At the far end of a linear module, this block steadies the tail of a steel ball screw, up to 742 mm long between its bearings, in a ball bearing 26 mm outside and 8 mm wide. The module's body is aluminium and may warm by 20 K. Thrust is taken at the other end. The screw's axis lies 13 mm above two flat seats, which reach from 25 to 45 mm either side of it, with a shoulder beyond and a trough 18 mm deep between. A cover rests 43.5 mm above the seats on two M4 screws 38 mm apart, 7 mm from the back face. Two ribs hang 5.5 mm down from it, with 67 mm between them. Two rubber stops with M4 studs, 50 mm apart and 34 mm above the seats, face forward. Driven hard, a carriage presses them with 4.8 kN where an end plate backs the block, and with 2.4 kN where none does. Yearly need: 400.

Body and screw expand differently: 742 × (23 − 12) × 10⁻⁶ × 20 = 0.16 mm. The bearing must therefore slide. Its seat is a plain 26 mm H7 bore right through the block, without a lip, and bevelled at both ends so that the ring enters from either side.

The block is milled from 6061-T6 flat bar to 22 mm long and anodised black. A belly in the trough leaves 7 mm of metal under the bearing. Wings 16 mm thick carry four M5 screws in 5.5 mm holes. There are no dowels, because the block has to be lined up by the screw before it is tightened.

Friction holds it: 4 × 7 kN × 0.15 = 4.2 kN, enough for the 2.4 kN case. At 4.8 kN the end plate takes the rest. The 65 mm wide tower has the cover's threads on top, 9 mm deep, and the stops' threads in front, 8 mm deep.

The part in build123d (millimetres):

```python
"""Floating block. y runs back from its front face, and z up from the module's underside, 28 mm below the seats."""

import math
from typing import NamedTuple
from build123d import *

AXIS_Z = 41
SEAT_Z = 28
SHOULDER_X = 45
COVER_TOP = 74
COVER_T = 2.5
COVER_SCREW_X, COVER_SCREW_IN = 19, 7
FIXED_L = 30
FLOATING_L = 22
BLOCK_PLAY = 0.2
TOWER_X, WING_Z, WING_SCREW_X, WING_SCREW_IN = 32.5, 44, 39, 5.5
FLOATING_BEARING = (10, 26, 8, 15.1)
LEAD_IN = 0.5
RETAINER_PCD = 38
BUFFER_X = 25
BUFFER_Z = 62
THREAD_PITCH = {3: 0.5, 4: 0.7, 5: 0.8, 6: 1, 10: 1}
CLEARANCE = {3: 3.4, 4: 4.5, 5: 5.5, 6: 6.6}
COUNTERBORE = {4: 8, 5: 10, 6: 11}
COUNTERSINK, REAM_BEVEL = {3: 6.8, 4: 9}, 0.3
DOWEL_SLIP = 5.03
TOWER_TOP = COVER_TOP - COVER_T
SIDES = (-1, 1)
BACK = (0, 1, 0)
FRONT = (0, -1, 0)
UP = (0, 0, 1)
HANGING = (Align.CENTER, Align.CENTER, Align.MAX)


class Holes(NamedTuple):
    """A pattern of like holes: their mouths, and the way that their face looks."""
    kind: str  # drill, tap, ream, counterbore or countersink
    size: float  # the diameter, or the screw's size for tap, counterbore and countersink
    depth: float
    face: tuple
    mouths: list
    through: bool = True
    sink: float = 0


def facing(point, way):
    return Plane(origin=point, z_dir=way).location


def section_at(y):
    """The plane across a module at y; it looks to the front, toward -y."""
    return Plane.XZ.offset(-y)


def rounded(corners):
    """A face through corners (x, y) or (x, y, radius)."""
    with BuildSketch(mode=Mode.PRIVATE) as sketch:
        Polygon(*[c[:2] for c in corners], align=None)
        for x, y, radius in (c for c in corners if len(c) == 3):
            fillet(sketch.vertices().sort_by_distance((x, y, 0))[0], radius)
    return sketch.sketch


def both_halves(half, middle=()):
    return [*half, *middle, *[(-c[0], *c[1:]) for c in reversed(half)]]


def square_pattern(pcd, y):
    """Four places at 45 degrees round the screw's axis."""
    reach = pcd / 2 * math.cos(math.radians(45))
    return [(i * reach, y, AXIS_Z + k * reach) for i in SIDES for k in SIDES]


def cut_holes(patterns):
    for h in patterns.values():
        with Locations(*[facing(mouth, h.face) for mouth in h.mouths]):
            d = CLEARANCE[h.size] if h.kind.startswith("counter") else h.size
            Cylinder(d / 2, h.depth, align=HANGING, mode=Mode.SUBTRACT)
            if h.kind == "counterbore":
                Cylinder(COUNTERBORE[h.size] / 2, h.sink, align=HANGING, mode=Mode.SUBTRACT)
            if h.kind == "countersink":
                Cone(d / 2, COUNTERSINK[h.size] / 2, (COUNTERSINK[h.size] - d) / 2, align=HANGING, mode=Mode.SUBTRACT)
            if h.kind == "ream":
                Cone(d / 2, d / 2 + REAM_BEVEL, REAM_BEVEL, align=HANGING, mode=Mode.SUBTRACT)
            if h.kind in ("tap", "ream") and not h.through:
                Cylinder(pilot(h)[0] / 2, pilot(h)[1], align=HANGING, mode=Mode.SUBTRACT)


def pilot(h):
    """Diameter and depth of the drilled hole that a tap or reamer follows."""
    if h.kind == "tap":
        return h.size - THREAD_PITCH[h.size], h.depth + 2 * THREAD_PITCH[h.size]
    return round(h.size) - 0.2, h.depth + 1


def cut_seat(d, y, depth, face, leads=(0,)):
    """A bore on the screw's axis, with a lead-in at its mouth (0) or at both ends (0, 1)."""
    with Locations(facing((0, y, AXIS_Z), face)):
        Cylinder(d / 2, depth, align=HANGING, mode=Mode.SUBTRACT)
        with Locations(*[Location((0, 0, -depth * end), (180 * end, 0, 0)) for end in leads]):
            Cone(d / 2, d / 2 + LEAD_IN, LEAD_IN, align=HANGING, mode=Mode.SUBTRACT)


def wing_places(y, z, fixed):
    """Screws of a bearing block that starts at y."""
    return [(s * WING_SCREW_X, y + along, z) for s in SIDES for along in (WING_SCREW_IN, (FIXED_L if fixed else FLOATING_L) - WING_SCREW_IN)]


def block_outline():
    """A bearing block before its wings are stepped down: it lies between the rail shoulders, with a belly in the trough."""
    side = SHOULDER_X - BLOCK_PLAY
    return rounded(both_halves([(14, SEAT_Z - 7, 2), (21, SEAT_Z, 8), (side, SEAT_Z, 0.5), (side, TOWER_TOP)]))


def block_holes(fixed):
    length = FIXED_L if fixed else FLOATING_L
    holes = {
        "wing": Holes("drill", CLEARANCE[5], WING_Z - SEAT_Z, UP, wing_places(0, WING_Z, fixed)),
        "cover": Holes("tap", 4, 9, UP, [(s * COVER_SCREW_X, COVER_SCREW_IN if fixed else length - COVER_SCREW_IN, TOWER_TOP) for s in SIDES], False),
        "buffer": Holes("tap", 4, 8, BACK if fixed else FRONT, [(s * BUFFER_X, length * fixed, BUFFER_Z) for s in SIDES], False),
    }
    if fixed:
        holes["dowel"] = Holes("ream", DOWEL_SLIP, WING_Z - SEAT_Z, UP, [(s * WING_SCREW_X, length / 2, WING_Z) for s in SIDES])
        holes["retainer"] = Holes("tap", 4, 10, FRONT, square_pattern(RETAINER_PCD, 0), False)
    return holes


def block_blank(length):
    with BuildPart(mode=Mode.PRIVATE) as blank:
        with BuildSketch(section_at(0)):
            add(block_outline())
            with Locations(*[(s * SHOULDER_X, TOWER_TOP) for s in SIDES]):
                Rectangle(2 * (SHOULDER_X - TOWER_X), 2 * (TOWER_TOP - WING_Z), mode=Mode.SUBTRACT)
        extrude(amount=length, dir=BACK)
    return blank.part


with BuildPart() as block:
    add(block_blank(FLOATING_L))
    cut_seat(FLOATING_BEARING[1], 0, FLOATING_L, FRONT, (0, 1))  # H7, the outer ring may slide
    cut_holes(block_holes(False))

result = block.part
```
